This is the body of a one-person wet blasting cabinet; everything else hangs in or on it. x runs from its middle, y back from its front, z up from the floor. A hopper, ceiling and back wall, each 882 wide, slide in from behind with 3 mm of joint at each side; the back ends at y 860. The operator needs knee room 150 deep, 600 wide and 720 high at its mouth, gloves on Ø210 sleeves at x ±230, z 1,042, and a 622 × 304 pane sloping back 31°. Its gasket has a 6 mm web and grips a 6 mm edge. The right side needs a door opening 675 × 714 overall, from y 95 and z 888. Controls under the roof are reached by a 780 × 480 hatch, its cover held by 4.2 mm tapping screws. Filled and loaded, the cabinet weighs 300 kg. We build 200 a year, with €60,000 for all tooling.

Knee recess, window recess and door opening would each add seams to a welded body. I lay glass mat and epoxy by hand in an open mould, which forms them in one piece. Four bodies a week don't justify a closed tool.

The wall is 6 mm, as the gasket needs. The sides stand 888 apart inside, and the whole back is open, so the large pieces can slide in. Outside it is 900 wide and 1,800 high. Loose mould sides, roof and foot release the upright walls, and the knee recess narrows inward by 10° a side. The window recess would lock in a level draw, as its lower side falls 11° inward, about 3 mm in all. So the mould's front must draw off forward and 20° upward, which frees both recesses.

The window opening is 634 × 316, which is the pane plus 6 mm of web all round. The glove holes are 211. Round the hatch the roof is 9 mm thick, to give the tapping screws more to bite.

At the floor the wall turns in by 45 mm as a foot. Even if it carried everything, 300 kg is 2,943 N over 0.15 m², or 0.02 MPa.

The part in FreeCAD (millimetres):

```python
"""Shell."""

import math

import FreeCAD as App
import Part
from FreeCAD import Vector

PX = Vector(1, 0, 0)
NX = Vector(-1, 0, 0)
PY = Vector(0, 1, 0)
NY = Vector(0, -1, 0)


def sin(a):
    return math.sin(math.radians(a))


def cos(a):
    return math.cos(math.radians(a))


def tan(a):
    return math.tan(math.radians(a))


WIDTH, DEPTH, HEIGHT = 900, 860, 1800
WALL = 6  # laminate of body and hopper
SIDE_X = WIDTH / 2
EDGE_R, CREASE_R, TOP_R, RIM_R = 10, 20, 4, 5
SLOPE_Z = 1280  # where the window slope begins
PANEL_Y, PANEL_Z = 240, 1680  # where it meets the control panel
SLOPE = math.degrees(math.atan2(PANEL_Y, PANEL_Z - SLOPE_Z))
FOOT_FLANGE = 45
KNEE_W, KNEE_LOW, KNEE_HIGH = 604, 72, 794  # mouth of the knee recess
KNEE_DEPTH, KNEE_DRAFT, KNEE_ROOF = 158, 10, 44
HATCH_W, HATCH_D, HATCH_Y, HATCH_LAP = 780, 480, 545, 25  # roof hatch over the controls
HATCH_RIM_T = 9  # the roof is laid thicker where the cover's screws bite
WINDOW_S, RECESS_S = 222, 230
RECESS_W, RECESS_H, RECESS_R, RECESS_DEPTH, RECESS_DRAFT = 716, 384, 66, 18, 20
PANE_W = 622
PANE_H = 304
PANE_R = 44
GASKET_WEB = 6
PORT_X, PORT_Z = 230, 1042
SLEEVE_D = 210
INLET_Y = 168
INLET_Z = 1357
INLET_SIZE = 76
INLET_R = 12
RECESS_FRONT, RECESS_REAR, SILL_Z, LINTEL_Z, DOOR_KNEE_Z = 95, 770, 888, 1602, 1274
DOOR_RECESS, DOOR_R, DOOR_GAP = 26, 42, 6
HINGE_Z = (1025, 1465)
HINGE_Y = RECESS_REAR - DOOR_GAP / 2
HINGE_HOLE_X, HINGE_HOLE_PITCH = 26, 36
TRAY_DRAIN_Y, TRAY_DRAIN_Z, TRAY_DRAIN_D = (300, 565), 826, 14
CLAMP_EDGE = 46  # from the body's front edge
CLAMP_Z, CLAMP_S = 939, 221  # the lower one by height, the upper one along the slope
CLAMP_HOLES = (26, 26)
CONTROL_Z = 1734
REGULATOR_X, GAUGE_X, STOP_X, SWITCH_X, GLAND_X = -281, 152, 250, 340, 418
ELBOW_X, ELBOW_Z = 208, 1690
LEGEND_Z, LEGEND_W, LEGEND_H = 1786, 44, 15
LEGEND_SEAT = 0.4  # locates each plate
LEGEND_X = (REGULATOR_X, -GAUGE_X, GAUGE_X, STOP_X, SWITCH_X, GLAND_X)
DEVICE_HOLE = 22.5  # IEC 60947-5-1, 22 mm devices
WIPER_Z, WIPER_FOOT_X, WIPER_FOOT_UP = 1697, 70, 10
WIPER_S = 442  # the motor's foot is angled: its spindle enters so far up the slope, square to the glass
WIPER_BUSH = 14
WASH_Y = 340
WASH_IN_Z = 1620
CLEAR = {4: 4.5, 5: 5.5, 6: 6.6, 8: 9, 10: 11}


def at(origin, z_dir, x_dir=None):
    """A place whose z points along z_dir."""
    if x_dir is None:
        x_dir = PY if z_dir.x else PX
    return App.Placement(origin, App.Rotation(x_dir, z_dir.cross(x_dir), z_dir, "ZXY"))


def pos(x, y, z=0):
    """A place that is shifted but not turned."""
    return App.Placement(Vector(x, y, z), App.Rotation())


def grid(across, along):
    """Four holes on a rectangle."""
    return [(x * across / 2, y * along / 2) for x in (-1, 1) for y in (-1, 1)]


def outline(points, radii):
    """A closed wire in XY, each corner rounded to its own radius (0 for sharp)."""
    corners = [Vector(x, y, 0) for x, y in points]
    rounds = []
    for i, (corner, radius) in enumerate(zip(corners, radii)):
        before = (corners[i - 1] - corner).normalize()
        after = (corners[(i + 1) % len(corners)] - corner).normalize()
        half = math.degrees(before.getAngle(after)) / 2
        reach = radius / tan(half)
        middle = corner + (before + after).normalize() * (radius / sin(half) - radius)
        rounds.append((corner + before * reach, middle, corner + after * reach))
    edges = []
    for i, (start, middle, end) in enumerate(rounds):
        edges.append(Part.LineSegment(rounds[i - 1][2], start).toShape())
        if radii[i]:
            edges.append(Part.Arc(start, middle, end).toShape())
    return Part.Wire(edges)


def rounded(width, height, radius):
    """A rectangle with round corners about the origin."""
    x, y = width / 2, height / 2
    return outline([(-x, -y), (x, -y), (x, y), (-x, y)], [radius] * 4)


def prism(wire, place, length):
    """The outline set at a place and extruded along its z."""
    return Part.Face(wire).extrude(Vector(0, 0, length)).transformed(place.toMatrix())


SLOPE_FACE = at(Vector(0, 0, SLOPE_Z), Vector(0, -cos(SLOPE), sin(SLOPE)))
SIDE_FACE = at(Vector(SIDE_X, RECESS_REAR, SILL_Z), PX)


def on_slope(s, depth=0):
    """The place at depth under the slope, with its origin s up the slope."""
    return SLOPE_FACE * pos(0, s, -depth)


def on_panel(x, z=CONTROL_Z):
    """A place on the control panel, z toward the operator."""
    return at(Vector(x, PANEL_Y, z), NY)


def on_door(y, z):
    """A point of the side wall, from the lower rear corner of the door's recess."""
    return (y - RECESS_REAR, z - SILL_Z)


CLAMPS = [at(Vector(SIDE_X, CLAMP_EDGE, CLAMP_Z), PX),
          at(on_slope(CLAMP_S, CLAMP_EDGE * cos(SLOPE)).Base + Vector(SIDE_X, 0, 0), PX, Vector(0, cos(SLOPE), -sin(SLOPE)))]
HINGES = [at(Vector(SIDE_X, HINGE_Y, z), PX) for z in HINGE_Z]
HINGE_ROW = (-HINGE_HOLE_PITCH, 0, HINGE_HOLE_PITCH)
HATCH_SCREWS = [(x * (HATCH_W + HATCH_LAP) / 2, y * (HATCH_D + HATCH_LAP) / 2) for x in (-1, 0, 1) for y in (-1, 0, 1) if x or y]
WIPER_MOTOR, WIPER = on_panel(0, WIPER_Z), on_slope(WIPER_S)  # its foot; its spindle
NEEDLE = at(Vector(-SIDE_X, WASH_Y, WASH_IN_Z), NX)
PORTS = [at(Vector(side * PORT_X, 0, PORT_Z), NY) for side in (-1, 1)]


def door_outline():
    """The outline of the door's recess."""
    front, knee = on_door(RECESS_FRONT, DOOR_KNEE_Z)
    top = LINTEL_Z - SILL_Z
    return outline([(0, 0), (0, top), (front + (top - knee) * tan(SLOPE), top), (front, knee), (front, 0)], [DOOR_R] * 5)


def knee_recess(grow):
    """The room of the knee recess, larger all round by grow."""
    sections = []
    for y in (-20, KNEE_DEPTH + grow):
        draft = y * tan(KNEE_DRAFT) - grow / cos(KNEE_DRAFT)
        low, high = KNEE_LOW + draft, KNEE_HIGH - y * tan(KNEE_ROOF) + grow / cos(KNEE_ROOF)
        x = KNEE_W / 2 - draft
        sections.append(Part.makePolygon([Vector(-x, y, low), Vector(x, y, low), Vector(x, y, high),
                                          Vector(-x, y, high), Vector(-x, y, low)]))
    recess = Part.makeLoft(sections, True, True)
    return recess.makeFillet(RIM_R + grow, [e for e in recess.Edges if e.CenterOfMass.y > 0])


def body_form(inset):
    """The outside of the body (inset 0) or the room in it (inset WALL)."""
    drop = inset * tan(SLOPE / 2)
    profile = outline([(inset, inset), (DEPTH, inset), (DEPTH, HEIGHT - inset), (PANEL_Y + inset, HEIGHT - inset),
                       (PANEL_Y + inset, PANEL_Z - drop), (inset, SLOPE_Z - drop)],
                      [0, 0, 0, 0, RIM_R + inset, CREASE_R - inset])
    form = prism(profile, at(Vector(inset - SIDE_X, 0, 0), PX), 2 * (SIDE_X - inset))
    sides = [e for e in form.Edges if abs(e.CenterOfMass.x) > 1 and e.CenterOfMass.y < PANEL_Y + 20]
    form = form.makeFillet(EDGE_R - inset, sides)
    if not inset:
        form = form.makeFillet(TOP_R, [e for e in form.Edges
                                       if e.CenterOfMass.z > HEIGHT - 1 and e.CenterOfMass.y < DEPTH - 1])
    form = form.cut(knee_recess(inset))
    grow = inset / cos(RECESS_DRAFT)
    floor = grow - (RECESS_DEPTH + inset) * tan(RECESS_DRAFT)
    window_recess = Part.makeLoft(
        [rounded(RECESS_W + 2 * more, RECESS_H + 2 * more, RECESS_R + more).translated(Vector(0, 0, -depth))
         for depth, more in ((0, grow), (RECESS_DEPTH + inset, floor))], True, True)
    form = form.cut(window_recess.transformed(on_slope(RECESS_S).toMatrix()))
    if not inset:
        form = form.cut(prism(door_outline(), SIDE_FACE, -DOOR_RECESS))
        rims = [edge for face in form.Faces for wire in face.Wires if not wire.isSame(face.OuterWire) for edge in wire.Edges]
        form = form.makeFillet(RIM_R, rims)  # rims of the three recesses
    return form


SHELL_HOLES = [(3.3, HATCH_RIM_T, [pos(x, HATCH_Y + y, HEIGHT) for x, y in HATCH_SCREWS]),
               (43, WALL, [on_panel(x) for x in (REGULATOR_X, -GAUGE_X, GAUGE_X)]),
               (DEVICE_HOLE, WALL, [on_panel(STOP_X), on_panel(SWITCH_X)]),
               (16.5, WALL, [on_panel(GLAND_X)]),
               (WIPER_BUSH + 0.5, WALL, [WIPER]),
               (12.5, WALL, [on_panel(ELBOW_X, ELBOW_Z), NEEDLE]),
               (CLEAR[6], WALL, [WIPER_MOTOR * pos(side * WIPER_FOOT_X, WIPER_FOOT_UP) for side in (-1, 1)]),
               (CLEAR[5], WALL, [clamp * pos(x, y) for clamp in CLAMPS for x, y in grid(*CLAMP_HOLES)]),
               (CLEAR[5], WALL, [hinge * pos(HINGE_HOLE_X, y) for hinge in HINGES for y in HINGE_ROW]),
               (TRAY_DRAIN_D, WALL, [at(Vector(SIDE_X, y, TRAY_DRAIN_Z), PX) for y in TRAY_DRAIN_Y])]


def drills(diameter, depth, places):
    """A cylinder down from each place."""
    return [Part.makeCylinder(diameter / 2, depth, Vector(0, 0, 0), Vector(0, 0, -1)).transformed(place.toMatrix())
            for place in places]


hatch_rim = prism(rounded(HATCH_W + 2 * HATCH_LAP, HATCH_D + 2 * HATCH_LAP, 12), pos(0, HATCH_Y, HEIGHT - WALL), WALL - HATCH_RIM_T)
room = body_form(WALL).cut(hatch_rim)
shell = body_form(0).cut(room)

openings = [
    prism(rounded(WIDTH - 2 * FOOT_FLANGE, DEPTH - 2 * FOOT_FLANGE, 30), pos(0, DEPTH / 2), WALL),  # open base
    prism(rounded(HATCH_W, HATCH_D, 30), pos(0, HATCH_Y, HEIGHT), -HATCH_RIM_T),
    prism(rounded(PANE_W + 2 * GASKET_WEB, PANE_H + 2 * GASKET_WEB, PANE_R + GASKET_WEB), on_slope(WINDOW_S), -2 * RECESS_DEPTH),
    prism(rounded(INLET_SIZE + 1, INLET_SIZE + 1, INLET_R), at(Vector(-SIDE_X, INLET_Y, INLET_Z), NX), -WALL),
]
for x in LEGEND_X:
    openings.append(prism(rounded(LEGEND_W + 1, LEGEND_H + 1, 2), on_panel(x, LEGEND_Z), -LEGEND_SEAT))
openings += drills(SLEEVE_D + 1, WALL, PORTS)
for diameter, wall, places in SHELL_HOLES:
    openings += drills(diameter, wall + 1, places)
shell = shell.cut(openings)

result = shell
Part.show(result)
```
